- Holds a winch drum against its load, and clicks over the teeth as rope winds in.
- Datum: the pawl's pivot, a 12 mm tube across a frame 45 mm wide inside; x points away from the drum, y up.
- Drum axis at x = -56 mm. Two wheels, 12.5 to 16.5 mm either side of the middle, have 18 teeth: tips at 37.5 mm radius, roots at 30.5 mm. The loaded face is radial, 45 degrees below the line from drum to pivot, and pushes toward the pivot with 3.8 kN in all.
- Under load, play lets the drum turn back 1.5 degrees.
- A 2 mm cam plate turns on the same pivot, in the middle. Its tail, 5 mm across, rests at (-6.7, -26.4), pressing toward the drum, and swings 28 degrees the other way.
- A finger lifts the pawl from beyond x = 15 mm. A spring arm presses down near (16, -13).
- Greased, outdoors; 50,000 a year.

Both wheels must be held alike, so the pawl is a U: two 3 mm sides, 32 mm over all, each wholly on its wheel, joined by a web. It is C45, made in a progressive die, hardened to 40 HRC, zinc plated and baked.

The tips sit at the tooth roots. The tooth force then passes about 8 mm from the pivot, on the side that draws the tip deeper, so a loaded pawl cannot be pulled out. The tips stand 1.5 degrees further on, to make up for the play.

The web has a slot, 18.5 × 4 mm. The cam's tail rests against its front end and has room for the whole 28 degree swing.

The web runs on into a trigger, 14 mm wide, bent down by 63 degrees. Its knee takes the spring's arm, and its rounded end is where the finger pushes. Bends have a 4.5 mm inside radius, and the 12.5 mm pivot holes leave play for zinc and grit.

CAD program (CadQuery, mm):

```python
"""Stop pawl, drawn about its pivot with the web level.

In the brief's axes it stands turned by STOP_TILT, 27 degrees anticlockwise about the pivot.
"""

import cadquery as cq
from math import acos, atan2, cos, degrees, hypot, radians, sin, tan

PLAY = 0.5
BOLT_PITCH = 56
PIVOT_HOLE = 12.5
TEETH = 18
ROOT_R = 30.5
PAWL_LEAD = 47
PAWL_TIP = 1.2
STOP_T, STOP_W, STOP_BEND, STOP_DEPTH, STOP_WEB, STOP_TILT, STOP_TOOTH = 3, 32, 4.5, 22, (-24, 1), 27, 3
STOP_BOSS, STOP_HEEL, STOP_THROAT = 10, 9, (-29, 8.5, -15)
STOP_LEAD = 1.5  # degrees that its tip stands further on: the loaded drum gives them back in the play of both pivots
TRIGGER_W, TRIGGER_AT, TRIGGER_ANGLE, TRIGGER_L = 14, 8, 63, 16
CAM_SLOT = (-20.5, -2)
CAM_SLOT_W = 4
LEVER_ANGLE = 62
ACROSS = cq.Plane(origin=(0, 0, 0), xDir=(0, 0, -1), normal=(1, 0, 0))
TOOTH = 360 / TEETH
WHEEL_ANGLE = LEVER_ANGLE - PAWL_LEAD
TRIGGER_KNEE = TRIGGER_AT, STOP_T / 2 - STOP_DEPTH


def turned(x, y, angle, about=(0, 0)):
    """The point (x, y), turned by an angle and set off from another point."""
    a = radians(angle)
    return about[0] + x * cos(a) - y * sin(a), about[1] + x * sin(a) + y * cos(a)


def outline(*arcs):
    """A closed wire that runs anticlockwise over arcs (x, y, radius) and their common tangents; a negative radius is hollow."""
    runs = []
    for (x, y, r), (u, v, s) in zip(arcs, arcs[1:] + arcs[:1]):
        normal = degrees(atan2(v - y, u - x) - acos((r - s) / hypot(u - x, v - y)))
        runs.append((turned(r, 0, normal, (x, y)), turned(s, 0, normal, (u, v))))
    wire = cq.Workplane("XY").moveTo(*runs[0][0])
    for (_, end), (following, _) in zip(runs, runs[1:] + runs[:1]):
        wire = wire.lineTo(*end).tangentArcPoint(following, relative=False)
    return wire.close()


def channel(side, web, width, depth, thickness, radius):
    """Sheet folded to a U: a web from x to x, its outside at y = -depth, and two sides that start where the bends end."""
    z, y, outer = width / 2 - thickness - radius, thickness + radius - depth, radius + thickness
    folded = (
        cq.Workplane(ACROSS)
        .workplane(offset=web[0])
        .moveTo(z + outer, y)
        .threePointArc(turned(outer, 0, -45, (z, y)), (z, y - outer))
        .lineTo(-z, y - outer)
        .threePointArc(turned(outer, 0, -135, (-z, y)), (-z - outer, y))
        .lineTo(-z - radius, y)
        .threePointArc(turned(radius, 0, -135, (-z, y)), (-z, y - radius))
        .lineTo(z, y - radius)
        .threePointArc(turned(radius, 0, -45, (z, y)), (z + radius, y))
        .close()
        .extrude(web[1] - web[0])
    )
    for bottom in (width / 2 - thickness, -width / 2):
        folded = folded.union(side.translate((0, 0, bottom)))
    return folded


def in_tooth(axle, angle):
    """The arc of a pawl's tip, lying in the root of the tooth whose face stands at this angle."""
    return (*turned(ROOT_R + PAWL_TIP, PAWL_TIP, angle, axle), PAWL_TIP)


def stop_side():
    foot, face = STOP_T + STOP_BEND - STOP_DEPTH, WHEEL_ANGLE - STOP_TOOTH * TOOTH - STOP_TILT
    tip = in_tooth(turned(-BOLT_PITCH, 0, -STOP_TILT), face - STOP_LEAD)
    chin = tip[0] + (foot + PAWL_TIP - tip[1]) / tan(radians(face)), foot + PAWL_TIP, PAWL_TIP
    return (
        outline(tip, chin, (STOP_WEB[1], foot + STOP_HEEL, STOP_HEEL), (0, 0, STOP_BOSS), STOP_THROAT)
        .moveTo(0, 0)
        .circle(PIVOT_HOLE / 2)
        .extrude(STOP_T)
    )


def trigger():
    x, y = TRIGGER_KNEE
    middle = STOP_BEND + STOP_T / 2
    bend = x - middle * tan(radians(TRIGGER_ANGLE / 2)), y - middle
    outer = STOP_BEND + STOP_T
    return (
        cq.Workplane("XY")
        .moveTo(STOP_WEB[1], y + STOP_T / 2)
        .lineTo(bend[0], y + STOP_T / 2)
        .tangentArcPoint(turned(outer, 0, 90 - TRIGGER_ANGLE, bend), relative=False)
        .lineTo(*turned(TRIGGER_L, STOP_T / 2, -TRIGGER_ANGLE, TRIGGER_KNEE))
        .lineTo(*turned(TRIGGER_L, -STOP_T / 2, -TRIGGER_ANGLE, TRIGGER_KNEE))
        .lineTo(*turned(STOP_BEND, 0, 90 - TRIGGER_ANGLE, bend))
        .tangentArcPoint((bend[0], y - STOP_T / 2), relative=False)
        .lineTo(STOP_WEB[1], y - STOP_T / 2)
        .close()
        .extrude(TRIGGER_W / 2, both=True)
        .faces("<Y")
        .edges("not |Z")
        .fillet(STOP_T)
    )


def cam_slot():
    return (
        cq.Workplane("XY")
        .box(CAM_SLOT[1] - CAM_SLOT[0], STOP_T, CAM_SLOT_W)
        .edges("|Y")
        .fillet(PLAY)
        .translate((sum(CAM_SLOT) / 2, STOP_T / 2 - STOP_DEPTH, 0))
    )


pawl = channel(stop_side(), STOP_WEB, STOP_W, STOP_DEPTH, STOP_T, STOP_BEND)
pawl = pawl.union(trigger()).cut(cam_slot())

result = pawl
```
